To level a machine, a sliding piece in each foot turns the pull of a horizontal M12 bolt into lift under 12 kN. From the floor below the leg's axis, with y to the rear, it slides on a greased iron ramp 150 mm wide that falls at 15° from 48 mm high at y = -57 to y = 45, and under a flat iron roof that is 77 mm high at mid-setting; walls at y = ±57 end its travel. The bolt turns in those walls without moving along, 12 mm below the roof, and the foot must adjust at least 4 mm up and down with the leg's axis always over the piece; 150 a year are needed.

Length trades against travel here. A wedge 76 mm long in the 114 mm between the walls can move 19 mm each way, which at 15° gives 19 x 0.268 = 5.1 mm up and down. At either end the leg's axis is still 19 mm inside the wedge, so the load can't tip it.

It is 140 mm wide, 34 mm high at the front and 54 mm at the rear. At the rear end of its travel 64 mm of its length still lies on the ramp, and 12 kN over 140 x 64 mm is 1.3 MPa, which greased iron on iron bears easily.

With a friction of 0.12, lifting takes 12 x (0.401 + 0.12) = 6.25 kN. The M12 thread is 30 mm long in the thin end, where that makes roughly 6 MPa of shear. The remaining 46 mm is bored to 13.5 mm, so the bolt runs free.

Cast iron bar is squared and its slope milled; 150 a year don't repay a casting pattern.

The model, in CadQuery:

```python
"""Wedge. Origin on the top edge of the thin end, which carries the M12 thread."""

from math import radians, tan
import cadquery as cq

CLEAR = {4: 4.5, 5: 5.5, 6: 6.6, 8: 9, 10: 11, 12: 13.5, 16: 18}
SHOE_T = 15
FOOT_L = 170
FOOT_H = 85
FOOT_WALL = 28
RAMP_H = 33
SLOPE = 15
HEAD_ROOF = 8
WEDGE_W, WEDGE_L, WEDGE_THREAD = 140, 76, 30
BOLT_DROP = 20
WEDGE_RUN = (FOOT_L - WEDGE_L) / 2 - FOOT_WALL  # each way from under the leg's axis, which stays 19 inside the wedge's face
RISE = tan(radians(SLOPE))
WEDGE_THIN = FOOT_H - HEAD_ROOF - SHOE_T - RAMP_H + WEDGE_RUN * RISE
REAR = cq.Workplane("ZX", origin=(0, WEDGE_L, HEAD_ROOF - BOLT_DROP))

wedge = (
    cq.Workplane("YZ")
    .polyline([(0, 0), (0, -WEDGE_THIN), (WEDGE_L, -WEDGE_THIN - WEDGE_L * RISE), (WEDGE_L, 0)])
    .close()
    .extrude(WEDGE_W / 2, both=True)
    .copyWorkplane(REAR)
    .pushPoints([(0, 0)])
    .cboreHole(12, CLEAR[12], WEDGE_L - WEDGE_THREAD)
)

result = wedge
```
